In a toggle clamp's knee, this part pushes the arm down with up to 7.3 kN and also sets how far the knee closes. Measured from its lower pivot with the clamp closed, the upper pivot is 30.5 mm up and 2 mm forward; both turn on 6.9 mm bushes. The arm's tail at the lower pivot is 5.15 mm thick, and its level top edge, 10.5 mm above that pivot and continuing forward, must stop the part with up to 1 kN; at the upper pivot a guard hub 5.5 mm wide sits inside, and handle straps 13.2 mm apart run outside with a 1.2 mm washer on each side. Yearly need: 30,000.

The part has to straddle the arm's tail, take compression and offer a stop. A small channel does all three: two cheeks 5.6 mm apart, folded from 2.5 mm S355MC strip and joined by a web in front. The folds have an inside radius of 2 mm, which is too tight for S355J2C.

Outside it measures 10.6 mm. With two 1.2 mm washers that makes 13.0 mm, so 0.2 mm of side play remains between the straps.

The cheeks are 13 mm wide and see 7.3 kN / 65 mm² = 112 MPa in compression. The 7 mm pivot holes bear 212 MPa.

The web's outer face lies 14.5 mm ahead of the lower pivot. Its lower edge is exactly 10.5 mm above that pivot and lands on the arm, so no separate stop is needed. The closing angle then depends on this edge and the holes, which are reamed in line after folding. The web is 13 mm high and ends below the upper pivot, which leaves room for the guard.

The part in FreeCAD (millimetres):

```python
"""Link."""

import FreeCAD as App
import Part
from FreeCAD import Vector
from math import cos, radians, sin, tan

T = 2.5
FOLD_R = 2
ZONE = FOLD_R + T                             # from the outside of a fold to its flat wall
CHEEK_GAP = 5.6
HANDLE_PIVOT, ARM_PIVOT = (8, 19), (32, 44.5)
KNEE = (8.5, 46.5)                            # link to arm: 4.8 degrees past dead centre, about 2.5 under full load
LEAN, CRANK = 1.5, 58                         # the closed handle leans forward; pivot to pivot on it
LINK_PIVOT = (HANDLE_PIVOT[0] - CRANK * sin(radians(LEAN)), HANDLE_PIVOT[1] + CRANK * cos(radians(LEAN)))
PIVOT_HOLE = 7
ARM_TOP = 12.5
ARM_KNEE = (KNEE[0] - ARM_PIVOT[0], KNEE[1] - ARM_PIVOT[1])
EYE, EYE_R = 6.5, 6
LINK_X, LINK_Z = LINK_PIVOT[0] - KNEE[0], LINK_PIVOT[1] - KNEE[1]
WEB_X, WEB_LOW, WEB_HIGH = -14.5, ARM_TOP - ARM_KNEE[1], 23.5
LINK_SIDE = [(WEB_X + ZONE, WEB_LOW, 0), (-EYE, WEB_LOW, 1.25), (-EYE, -EYE, EYE_R), (EYE, -EYE, EYE_R), (LINK_X + EYE, LINK_Z + EYE, EYE_R),
             (LINK_X - EYE, LINK_Z + EYE, EYE_R), (LINK_X - EYE, WEB_HIGH, 1.25), (WEB_X + ZONE, WEB_HIGH, 0)]


def outline(corners):
    """A face through corners (u, v, radius)."""
    points = [Vector(u, v, 0) for u, v, _ in corners]
    bends = []
    for i, (_, _, radius) in enumerate(corners):
        p = points[i]
        back = (points[i - 1] - p).normalize()
        ahead = (points[(i + 1) % len(points)] - p).normalize()
        half = back.getAngle(ahead) / 2
        reach = radius / tan(half)
        middle = p + (back + ahead).normalize() * (radius / sin(half) - radius)
        bends.append((p + back * reach, middle, p + ahead * reach))

    edges = []
    for i, (start, middle, end) in enumerate(bends):
        previous = bends[i - 1][2]
        if previous.distanceToPoint(start) > 1e-6:    # neighbouring bends may meet without a straight
            edges.append(Part.LineSegment(previous, start).toShape())
        if corners[i][2] > 0:
            edges.append(Part.Arc(start, middle, end).toShape())
    return Part.Face(Part.Wire(edges))


def fold(gap, length, radius=FOLD_R):
    """A web with both its bends: the outside lies on the YZ plane, from the origin along z."""
    inner, outer, depth = gap / 2, gap / 2 + T, radius + T
    profile = outline([(depth, -outer, 0), (0, -outer, radius + T), (0, outer, radius + T), (depth, outer, 0),
                       (depth, inner, 0), (T, inner, radius), (T, -inner, radius), (depth, -inner, 0)])
    return profile.extrude(Vector(0, 0, length))


cheek = outline(LINK_SIDE).extrude(Vector(0, 0, T))
for x, z in [(0, 0), (LINK_X, LINK_Z)]:
    cheek = cheek.cut(Part.makeCylinder(PIVOT_HOLE / 2, T + 2, Vector(x, z, -1)))
# stand the cheek up, its inside at half the gap
cheek = cheek.rotated(Vector(0, 0, 0), Vector(1, 0, 0), 90).translated(Vector(0, -CHEEK_GAP / 2, 0))
other_cheek = cheek.translated(Vector(0, CHEEK_GAP + T, 0))
web = fold(CHEEK_GAP, WEB_HIGH - WEB_LOW).translated(Vector(WEB_X, 0, WEB_LOW))

result = web.fuse([cheek, other_cheek]).removeSplitter()
Part.show(result)
```
